Each wing of a drone slides onto a carbon tube, 16 mm in outside diameter, that reaches into a socket in the wing. The socket's outer end is open. Close it and stop the tube there.

The socket has a bore of 16.3 mm and an outside diameter of 18 mm. Taking its end face as zero, the tube's end comes to 5.1 mm inside. The tube weighs 92 g, so at 3 g sideways it pushes with about 3 N. The tube fits closely in the body, and air must not be trapped when the wing is pushed on. The place is closed for good once the wing is built. 60 a year.

A push of 3 N asks for almost nothing, so this is a small cap of sintered PA12, printed in the gaps between larger pieces.

Its spigot is 15.9 mm across and 5 mm long. In the 16.3 mm bore that leaves 0.2 mm all round for adhesive, and the tube stops 0.1 mm short of its face. A 0.3 mm chamfer helps it to enter. Behind the spigot, a flange 18 mm across and 1.5 mm thick bears on the socket's end face, so the depth is right without measuring. The tube pushes the plug outward, so the glue takes the 3 N, over about 250 mm².

A 4 mm hole runs through the middle. Without it, trapped air would resist the sliding tube.

The model, in FreeCAD:

```python
"""Rear socket plug."""

import FreeCAD as App
import Part
from FreeCAD import Vector

JOINERS = {"front": (540, 324, 25), "rear": (305, 306, 16)}  # x, z, diameter
TUBE_WALL = 1
PLUG_DEEP = 5
name = "rear"

# Closes a wing's socket and stops the joiner
d = JOINERS[name][2]
plug = Part.makeCylinder(d / 2 - 0.05, PLUG_DEEP, Vector(0, 0, -PLUG_DEEP))
bottom = [e for e in plug.Edges if abs(e.CenterOfMass.z + PLUG_DEEP) < 0.01]
plug = plug.makeChamfer(0.3, bottom)
plug = plug.fuse(Part.makeCylinder(d / 2 + TUBE_WALL, 1.5))
plug = plug.cut(Part.makeCylinder(2, 20, Vector(0, 0, -10)))  # vent

result = plug.removeSplitter()
Part.show(result)
```
